Please design the plate that carries a wafer aligner's spindle and its motor. Positions are (x, y) in mm from the spindle axis.

- It stands on four 12 mm pillars at (±35, ±25), with M4 threads 11 deep.
- The spindle housing sits on top: a 36 mm spigot 6 long, a 62 mm flange, and four M4 screws on a 53 mm circle, at 45° to x.
- The motor stands on top at (-56.8, 0), shaft down: 42 square, 22 mm pilot, M3 threads on a 31 square. It has to shift ±1 in x to tension the belt, which pulls up to 44 N.
- An encoder hangs below on two M3 spacers at (36, ±9).
- A 7 mm post with an M3 thread stands on top at (41, 0).
- A cable anchor goes on the motor end, M3, at y = 0.
- The wafer's charge drains from the spindle housing through this plate into the pillars.

The spindle's pulley turns 2 mm below the plate, so nothing may hang down there. 300 a year.

The distance and squareness between spindle and motor matter for the belt, so I mill the housing's bore and the motor's slots in one set-up, in 8 mm 6061 plate.

The outline follows the load: 90 × 66 mm over the pillars, then a tongue as wide as the motor, 42 mm, out to x = -80. The bore is 36.03 mm, so the spigot locates the spindle and the screws only clamp. Its M4 threads go through the full 8 mm.

The motor's pilot sits in a slot 22.1 mm wide and its screws in slots 3.4 mm wide. All of them allow 2 mm of travel along x, and the pilot's slot keeps the motor on the belt's line.

Each pillar enters a seat 1 mm deep in the underside. Its screw is sunk 4.2 mm from above, which leaves 2.8 mm of metal under the head. The underside stays flat over the pulley.

The 8 mm edge also takes the cable anchor's M3 thread, with 2.5 mm of metal on each side. The plate is anodised, but the top under the housing's 62 mm flange and the four pillar seats are masked and stay bare: the coat insulates, and the wafer's charge has to pass there.

The model, in CadQuery:

```python
"""Spindle deck."""

import cadquery as cq

CUTTER_R, LEAD_IN, SEAT_PLAY = 3, 0.5, 0.05
MOTOR = 42
MOTOR_PITCH = 31
MOTOR_PILOT = 22
PILLAR_D, PILLAR_AT, PILLAR_SEAT = 12, (35, 25), 1
DECK_T, DECK_U, DECK_V = 8, (-80, 45), 33
BELT_CENTRES = 56.8
TENSION = 1
SPIGOT_D = 36
SPIGOT_PLAY = 0.03
HOUSING_PCD = 53
READER_SCREW = (36, 9)
BUFFER_U = 41
PITCH = {2.5: 0.45, 3: 0.5, 4: 0.7, 5: 0.8, 6: 1}
TAP_DRILL = {2.5: 2.05, 3: 2.5, 4: 3.3, 5: 4.2, 6: 5}
CLEARANCE = {2.5: 2.9, 3: 3.4, 4: 4.5, 5: 5.5, 6: 6.6}
COUNTERBORE = {3: 6, 4: 8, 5: 9.5}

PILLARS = [(a * PILLAR_AT[0], b * PILLAR_AT[1]) for a in (-1, 1) for b in (-1, 1)]
MOTOR_SLOTS = [(-BELT_CENTRES + a * MOTOR_PITCH / 2, b * MOTOR_PITCH / 2) for a in (-1, 1) for b in (-1, 1)]


def rim(d):
    """Picks the round edges of this diameter."""
    return lambda e: e.geomType() == "CIRCLE" and abs(e.radius() - d / 2) < 1e-3


bottom = cq.Workplane("XY")
top = cq.Workplane("XY", origin=(0, 0, DECK_T))
end = cq.Workplane(cq.Plane(origin=(DECK_U[0], 0, DECK_T / 2), xDir=(0, 1, 0), normal=(-1, 0, 0)))

deck = (
    cq.Workplane("XY")
    .polyline([
        (DECK_U[0], -MOTOR / 2), (-DECK_U[1], -MOTOR / 2), (-DECK_U[1], -DECK_V), (DECK_U[1], -DECK_V),
        (DECK_U[1], DECK_V), (-DECK_U[1], DECK_V), (-DECK_U[1], MOTOR / 2), (DECK_U[0], MOTOR / 2)])
    .close()
    .extrude(DECK_T)
    .edges("|Z").fillet(CUTTER_R + 1.25)
)

# the motor slides to tension the belt
deck = (
    deck.copyWorkplane(bottom)
    .pushPoints([(-BELT_CENTRES, 0)])
    .slot2D(2 * TENSION + MOTOR_PILOT + 0.1, MOTOR_PILOT + 0.1)
    .cutThruAll()
    .copyWorkplane(bottom)
    .pushPoints(MOTOR_SLOTS)
    .slot2D(2 * TENSION + CLEARANCE[3], CLEARANCE[3])
    .cutThruAll()
)

# Bores with a lead-in chamfer
deck = (
    deck.copyWorkplane(top)
    .pushPoints([(0, 0)])
    .hole(SPIGOT_D + SPIGOT_PLAY)
    .faces(">Z").edges().filter(rim(SPIGOT_D + SPIGOT_PLAY)).chamfer(LEAD_IN)
    .copyWorkplane(bottom)
    .pushPoints(PILLARS)
    .circle((PILLAR_D + SEAT_PLAY) / 2)
    .cutBlind(PILLAR_SEAT)
    .faces("<Z").edges().filter(rim(PILLAR_D + SEAT_PLAY)).chamfer(0.3)
)

deck = (
    deck
    # Pillars
    .copyWorkplane(top)
    .pushPoints(PILLARS)
    .cboreHole(CLEARANCE[4], COUNTERBORE[4], 4.2)
    # Housing
    .copyWorkplane(top)
    .polarArray(HOUSING_PCD / 2, 45, 360, 4)
    .hole(4)
    # Reader and shutter post
    .copyWorkplane(top)
    .pushPoints([(READER_SCREW[0], -READER_SCREW[1]), READER_SCREW, (BUFFER_U, 0)])
    .hole(CLEARANCE[3])
    # Tie anchor, with the drilling that comes before the tap
    .copyWorkplane(end)
    .pushPoints([(0, 0)])
    .cboreHole(TAP_DRILL[3], 3, 7, depth=7 + 2.5 * PITCH[3])
)

result = deck
```
